We need a housing for the ball that carries the nose of a light robot car. Take the floor under the ball as zero.

The ball is steel, 12 mm, and rolls in any direction. Four 3 mm steel balls bear on it from above, with centres 10.9 mm up, at 5.7 mm radius, on the diagonals. A flat spacer at 12.4 mm closes the top and takes their upward thrust. Two M2 screws come down through the spacer, 8.7 mm to the left and right, and end 4.5 mm above the floor.

Line sensors stand 8.5 mm behind the ball's axis. The car also climbs 10° ramps, so the housing must clear the foot of one.

Worst load is 50 N from a hand on the nose. The ball must stay in when the car is lifted. Classroom floors, 3,000 a year.

Steel balls rub on this part all its life, so it is PA6, which is tough and slides well. It is injection moulded: the socket and ball pockets would be slow to machine 3,000 times a year.

The ball drops in from above with 0.3 mm of play. The socket narrows to a 9.4 mm mouth that a 12 mm ball can't pass, and everything inside still opens upward for the core. The cup is 16 mm across and stops 1.5 mm above the floor, with a rounded lower edge that clears the ramp.

Four pockets hold the small balls. Under load they push outward against the wall, on either side of slits 1.6 mm wide.

The ears are 23 mm over all and take M2 nuts from below, in pockets that stop them turning. About 0.5 mm of wall is left between nut and socket, and about 0.4 at the nut's outer corners, the thinnest place in the part.

The model, in FreeCAD:

```python
"""Caster housing."""

from math import cos, radians, sin, sqrt, tan
import FreeCAD as App
import Part
from FreeCAD import Vector

DRAFT = 1
SHEET = 2.5  # acrylic
M2_HOLE = 2.2
M2_NUT_POCKET = 4.1  # across flats
WHEEL_D = 43
AXLE_Z = WHEEL_D / 2
MOTOR_H = 10
BOARD_T = 1.6
BOARD_TOP = AXLE_Z - MOTOR_H / 2
BOARD_Z = BOARD_TOP - BOARD_T
BALL_D = 12
BALL_PLAY = 0.3
CUP_D = 16
CUP_Z = 1.5
CUP_MOUTH_D = 9.4
CASTER_TOP = BOARD_Z - SHEET
CASTER_SCREW_Y, CASTER_EAR_W, CASTER_EAR_Z = 8.7, 7, 5.3
CASTER_W = 23
CASTER_NUT_Z = 6.9
CUP_SLIT_W, CUP_SLIT_Z = 1.6, 7.2
PEA_D, PEA_ANGLES = 3, (45, 135, 225, 315)  # support balls
PEA_PLAY = 0.3
PEA_Z = CASTER_TOP - PEA_D / 2
PEA_R = sqrt(((BALL_D + PEA_D) / 2) ** 2 - (PEA_Z - BALL_D / 2) ** 2)


def inset(height):
    """How far a drafted wall moves in over a height."""
    return height * tan(radians(DRAFT))


def slot(r, z):
    """Outline of the ears, with end radius r."""
    y = (CASTER_W - CASTER_EAR_W) / 2
    return Part.Wire([
        Part.LineSegment(Vector(r, -y, z), Vector(r, y, z)).toShape(),
        Part.Arc(Vector(r, y, z), Vector(0, y + r, z), Vector(-r, y, z)).toShape(),
        Part.LineSegment(Vector(-r, y, z), Vector(-r, -y, z)).toShape(),
        Part.Arc(Vector(-r, -y, z), Vector(0, -y - r, z), Vector(r, -y, z)).toShape(),
    ])


def slit(d, z):
    """Outline of a slit on the x axis, moved in by d."""
    x, dx, dy = CUP_D / 2 - 1, 2 - d, CUP_SLIT_W / 2 - d
    return Part.makePolygon([
        Vector(x - dx, -dy, z), Vector(x + dx, -dy, z),
        Vector(x + dx, dy, z), Vector(x - dx, dy, z), Vector(x - dx, -dy, z),
    ])


def hexagon(apothem, z):
    """Hexagon with a corner on +x."""
    r = apothem / cos(radians(30))
    points = [Vector(r * cos(radians(60 * i)), r * sin(radians(60 * i)), z) for i in range(6)]
    return Part.makePolygon(points + points[:1])


centre, socket_r = BALL_D / 2, (BALL_D + BALL_PLAY) / 2
cup_h = CASTER_TOP - CUP_Z
cup = Part.makeCone(CUP_D / 2 - inset(cup_h), CUP_D / 2, cup_h, Vector(0, 0, CUP_Z))
cup = cup.makeFillet(1.5, [e for e in cup.Edges if abs(e.CenterOfMass.z - CUP_Z) < 0.01])

ear_r = CASTER_EAR_W / 2
ears = Part.makeLoft([
    slot(ear_r - inset(CASTER_TOP - CASTER_EAR_Z), CASTER_EAR_Z),
    slot(ear_r, CASTER_TOP),
], True, True)
cup = cup.fuse(ears).removeSplitter()

# socket: the ball drops in from above and can't pass the mouth
socket_h = CASTER_TOP - centre
socket_top_r = socket_r + socket_h * tan(radians(DRAFT / 2 + 0.1))
cup = cup.cut(Part.makeSphere(socket_r, Vector(0, 0, centre), Vector(0, 0, 1), -90, 0, 360))
cup = cup.cut(Part.makeCone(socket_r, socket_top_r, socket_h, Vector(0, 0, centre)))
cup = cup.cut(Part.makeCylinder(CUP_MOUTH_D / 2, centre - CUP_Z, Vector(0, 0, CUP_Z)))

# pockets of the support balls, which the load pushes against the outer wall
pea_h = PEA_D + 0.2
pea_r = (PEA_D + PEA_PLAY) / 2
pocket = Part.makeCone(pea_r - inset(pea_h), pea_r, pea_h,
                       Vector(PEA_R - PEA_PLAY / 3, 0, CASTER_TOP - pea_h))
slit_cut = Part.makeLoft([
    slit(inset(CASTER_TOP - CUP_SLIT_Z), CUP_SLIT_Z),
    slit(0, CASTER_TOP),
], True, True)
for tool in (pocket, slit_cut):
    for angle in PEA_ANGLES:
        cup = cup.cut(tool.rotated(Vector(0, 0, 0), Vector(0, 0, 1), angle))

screw_hole = Part.makeCylinder(M2_HOLE / 2, CASTER_TOP)
nut_pocket = Part.makeLoft([  # ISO 4032 M2 nut
    hexagon(M2_NUT_POCKET / 2 + inset(CASTER_NUT_Z), 0),
    hexagon(M2_NUT_POCKET / 2, CASTER_NUT_Z),
], True, True)
for tool in (screw_hole, nut_pocket):
    for y in (-CASTER_SCREW_Y, CASTER_SCREW_Y):
        cup = cup.cut(tool.translated(Vector(0, y, 0)))

result = cup.removeSplitter()
Part.show(result)
```
